The control cable of a valve manifold ends in a round receptacle, and its wires need a closed space behind it. 20,000 a year, in a dry cabinet.

Sizes in mm, x from the mounting plate's face, with the housing on the minus side, y back and z up from the manifold's datum:
- Plate: y 20–78.6, z 20–55.6. A rubber bead runs 1.5 inside its edge and steps in 8.5 at the screws.
- Screw points y/z: 24.7/24.7, 24.7/50.9, 73.9/50.9, 73.9/34. Each has a spigot 5.8 in diameter and 2.5 long. The screws are 2.9 x 9.5 and need 3.7 in the plate.
- Receptacle: flange 31 square and 2.5 thick, sealed by an O-ring of 21 bore. Barrel 19 in diameter. Four 2.9 x 9.5 screws on a 24.6 square. Solder cups reach 9 inside the outer face.
- Twenty wires, 90 long, must fold up behind the cups.

The wires set the length. At 32.3 mm, 23 mm remains behind the solder cups for the harness to fold into. The rest is a plain box with 2.3 mm walls, moulded in PBT with 30% glass from a two-part tool that opens along its length.

The receptacle goes in the middle of the end wall, in a 19.4 mm hole. A 2.3 mm wall is too thin for its screws, so four bosses behind it carry the thread, and the outer face stays flat for the O-ring.

The fixing screws are only 9.5 mm long, so they drop down four deep wells to seats 5.8 mm from the plate. The cavity steps in round these wells and the seal does the same, which keeps the fixing screws outside the sealed space. Sockets of 6.1 mm take the plate's spigots and locate the box.

CAD program (CadQuery, mm):

```python
"""Housing. Its open rim meets the plate at x = 0, and the box extends toward -x."""

from math import copysign, radians, tan
import cadquery as cq

DRAFT = 0.5
CORE_R = 0.6
WALL = 2.3
SLOPE = tan(radians(DRAFT))
PILOT_D, PASS_D, SINK_D, SCREW_L = 2.3, 3.2, 6.1, 9.5  # holes for tapping screws 2.9 x 9.5
LAND = 1.5
BOX_L = 32.3
BOX_Y = (20, 78.6)
BOX_Z = (20, 55.6)
BOX_MID = (sum(BOX_Y) / 2, sum(BOX_Z) / 2)
BOX_INSET = 4.7
BOSS = 3.8
RAISED_Z = 34
SPIGOT_D = 5.8
SPIGOT_H = 2.5
BOX_SEAT = 5.8
BOX_SCREWS = [(BOX_Y[0] + BOX_INSET, BOX_Z[0] + BOX_INSET), (BOX_Y[0] + BOX_INSET, BOX_Z[1] - BOX_INSET),
              (BOX_Y[1] - BOX_INSET, BOX_Z[1] - BOX_INSET), (BOX_Y[1] - BOX_INSET, RAISED_Z)]
FLANGE_T = 2.5
FLANGE_HOLES = 24.6
BARREL_D = 19


def rect(u0, u1, v0, v1):
    return [(u0, v0), (u1, v0), (u1, v1), (u0, v1)]


def around(u, v, width, height):
    return rect(u - width / 2, u + width / 2, v - height / 2, v + height / 2)


def box_loop():
    """The housing seal's centre line, which passes inside the four screws."""
    (y0, y1), (z0, z1), n = BOX_Y, BOX_Z, BOX_INSET + BOSS
    return [(y0 + n, z0 + LAND), (y1 - LAND, z0 + LAND), (y1 - LAND, RAISED_Z - BOSS), (y1 - n, RAISED_Z - BOSS),
            (y1 - n, RAISED_Z + BOSS), (y1 - LAND, RAISED_Z + BOSS), (y1 - LAND, z1 - n), (y1 - n, z1 - n),
            (y1 - n, z1 - LAND), (y0 + n, z1 - LAND), (y0 + n, z1 - n), (y0 + LAND, z1 - n),
            (y0 + LAND, z0 + n), (y0 + n, z0 + n)]


def outline(points, x, inset):
    """The corners at x of a counterclockwise, square-cornered loop, moved inward by the inset."""
    before, after = points[-1:] + points[:-1], points[1:] + points[:1]
    return [(x, y + copysign(inset, z0 - z1), z + copysign(inset, y1 - y0))
            for (y0, z0), (y, z), (y1, z1) in zip(before, points, after)]


def drafted(points, x, depth, inset=0, radius=CORE_R):
    """A prism with rounded corners that narrows with the draft as it leaves the plane at x."""
    near = outline(points, x, inset)
    far = outline(points, x + depth, inset + abs(depth) * SLOPE)
    sides = [[near[i - 1], near[i], far[i], far[i - 1]] for i in range(len(points))]
    faces = [cq.Face.makeFromWires(cq.Wire.makePolygon(loop, close=True)) for loop in [near, far, *sides]]
    form = cq.Workplane(obj=cq.Solid.makeSolid(cq.Shell.makeShell(faces)))
    return form.edges("not #X").fillet(radius)


def pins(places, d, x, depth):
    """Round drafted pins, d across at the plane at x."""
    pin = cq.Solid.makeCone(d / 2, d / 2 - abs(depth) * SLOPE, abs(depth),
                            cq.Vector(0, 0, 0), cq.Vector(0, 0, copysign(1, depth)))
    return (cq.Workplane("YZ", origin=(x, 0, 0)).pushPoints(places)
            .eachpoint(lambda loc: pin.moved(loc), useLocalCoordinates=True))


housing = drafted(rect(*BOX_Y, *BOX_Z), 0, -BOX_L, radius=0.7).faces("<X").edges().fillet(0.3)
housing = housing.cut(drafted(box_loop(), 0, WALL - BOX_L, WALL - LAND, 1.2))
for y, z in around(*BOX_MID, FLANGE_HOLES, FLANGE_HOLES + 1.8):
    housing = housing.union(drafted(around(y, z, 6, 7.8), WALL - BOX_L, SCREW_L - WALL, radius=1))

housing = (
    housing
    .cut(pins(BOX_SCREWS, SPIGOT_D + 0.3, 0, -SPIGOT_H - 0.1))
    .cut(pins(BOX_SCREWS, PASS_D + 0.2, 0, -BOX_SEAT))
    .cut(pins(BOX_SCREWS, SINK_D + 0.3, -BOX_L, BOX_L - BOX_SEAT))
    .cut(pins([BOX_MID], BARREL_D + 0.4, -BOX_L, WALL))
    .cut(pins(around(*BOX_MID, FLANGE_HOLES, FLANGE_HOLES), PILOT_D, -BOX_L, SCREW_L - FLANGE_T + 0.8))
)

result = housing
```
